A robotic mower's rear caster wheel is split at its mid-plane, and this is one side of it; with two wheels a mower, 80,000 are needed a year. From the mid-plane outward, a 22 × 7 mm ball bearing occupies 5 to 12 mm, and a collar of 16 mm or a nut of 15 mm across corners then bears on its inner ring. A spacer 12 mm across and 10 mm long stands between the inner rings of the wheel's two bearings. The soft tyre is 46 mm wide, with a bore of 81.2 mm near the middle and a central rib 3 mm wide that reaches in to 76 mm. The wheel carries up to 20 N over rough, wet ground, and its sides should not stand out beyond the tyre.

I want one mould for both sides of the wheel. Each half therefore has two screw bosses and two clearance posts on a 28 mm radius, a quarter turn apart. Turned over and rotated 90°, it mates with its twin, with two screws from each side.

PP is tough and doesn't mind water, and 20 N asks little of it. The web is 2.5 mm thick and the rim about the same. The rim is 82 mm across and starts 1.4 mm from the joint, so two halves leave a 2.8 mm slot that pinches the tyre's 3 mm rib and stops the tyre creeping.

The bearing's seat tapers from 21.99 to 21.86 mm, a light press. A shoulder with an 18.4 mm opening holds the outer ring and lets collar or nut pass. The seat is left as moulded, so some bearings will be loose in it; the shoulder still keeps them from moving outward, and the spacer from moving inward.

CAD program (build123d, mm):

```python
"""Caster half. Its joint face lies on z = 0; two screws go in from each side."""

import math
from build123d import *

WALL = 3
THIN = 2.5
DRAFT = 1
SMALL_BOSS_D, SMALL_PILOT_D, SMALL_CLEAR_D = 6.4, 2.3, 3.3  # for tapping screws of 2.9
CASTER_W = 46
CASTER_RIM_R = 41
CASTER_BEARING_Z = 5
CASTER_SCREW_R = 28


def slope(degrees):
    return math.tan(math.radians(degrees))


def contour(corners, inset=0, z=0):
    """A closed outline through corners (x, y, radius), moved inward by inset."""
    if sum(a[0] * b[1] - a[1] * b[0] for a, b in zip(corners, corners[1:] + corners[:1])) < 0:
        corners = corners[::-1]
    bends = []
    for a, b, c in zip(corners[-1:] + corners[:-1], corners, corners[1:] + corners[:1]):
        u, v = Vector(b[0] - a[0], b[1] - a[1]).normalized(), Vector(c[0] - b[0], c[1] - b[1]).normalized()
        turn, inward = math.atan2(u.cross(v).Z, u.dot(v)), Vector(-u.Y - v.Y, u.X + v.X).normalized()
        corner, sign = Vector(b[0], b[1], z) + inward * (inset / math.cos(turn / 2)), math.copysign(1, turn)
        r = max(b[2] - sign * inset, 0.3) if len(b) > 2 and b[2] else 0
        run = r * math.tan(abs(turn) / 2)
        bends.append((corner - u * run, corner + inward * (sign * r * (1 / math.cos(turn / 2) - 1)), corner + v * run))
    edges = []
    for bend, following in zip(bends, bends[1:] + bends[:1]):
        if (bend[2] - bend[0]).length > 1e-6:
            edges.append(Edge.make_three_point_arc(*bend))
        if (following[0] - bend[2]).length > 1e-6:
            edges.append(Edge.make_line(bend[2], following[0]))
    return Wire(edges)


def turned(profile):
    """A profile of corners (r, z, radius) revolved about Z."""
    return Solid.revolve(Plane.XZ * Face(contour(profile)), 360, Axis.Z)


def peg(d, z0, z1, draft=0):
    """A round of diameter d at z0, which narrows toward z1 by the draft."""
    return turned([(0, z0), (d / 2, z0), (d / 2 - abs(z1 - z0) * slope(draft), z1), (0, z1)])


def pilot(d, z0, z1):
    """A cored hole from its mouth at z0, with a lead-in."""
    lead = math.copysign(0.5, z1 - z0)
    return turned([(0, z0), (d / 2 + 0.5, z0), (d / 2, z0 + lead), (d / 2 - abs(z1 - z0) * slope(0.52), z1), (0, z1)])


CASTER_FACE = CASTER_W / 2 - 0.5

face, seat = CASTER_FACE, CASTER_BEARING_Z + 7
with BuildPart() as half:
    add(turned([(11.4, 0), (13.4, 0), (13.6, seat), (15.4, seat), (15.6, face - THIN), (CASTER_RIM_R - 2.8, face - THIN), (CASTER_RIM_R - 2.5, 1.4), (CASTER_RIM_R, 1.4), (CASTER_RIM_R - 0.3, face),
                (13.2, face), (13, seat + THIN), (9.2, seat + THIN), (9.4, seat), (10.93, seat), (10.995, CASTER_BEARING_Z), (11.3, CASTER_BEARING_Z - 1)]))
    with PolarLocations(CASTER_SCREW_R, 2):
        add(peg(10, 0, face - 1, -DRAFT))
        add(turned([(0, -1), (SMALL_CLEAR_D / 2, -1), (SMALL_CLEAR_D / 2, WALL), (3.1, WALL), (3.4, face), (0, face)]), mode=Mode.SUBTRACT)
    with PolarLocations(CASTER_SCREW_R, 2, 90):
        add(peg(SMALL_BOSS_D, 0, face - 1, -0.6))
        add(pilot(SMALL_PILOT_D, 0, face - THIN), mode=Mode.SUBTRACT)

result = half.part
```
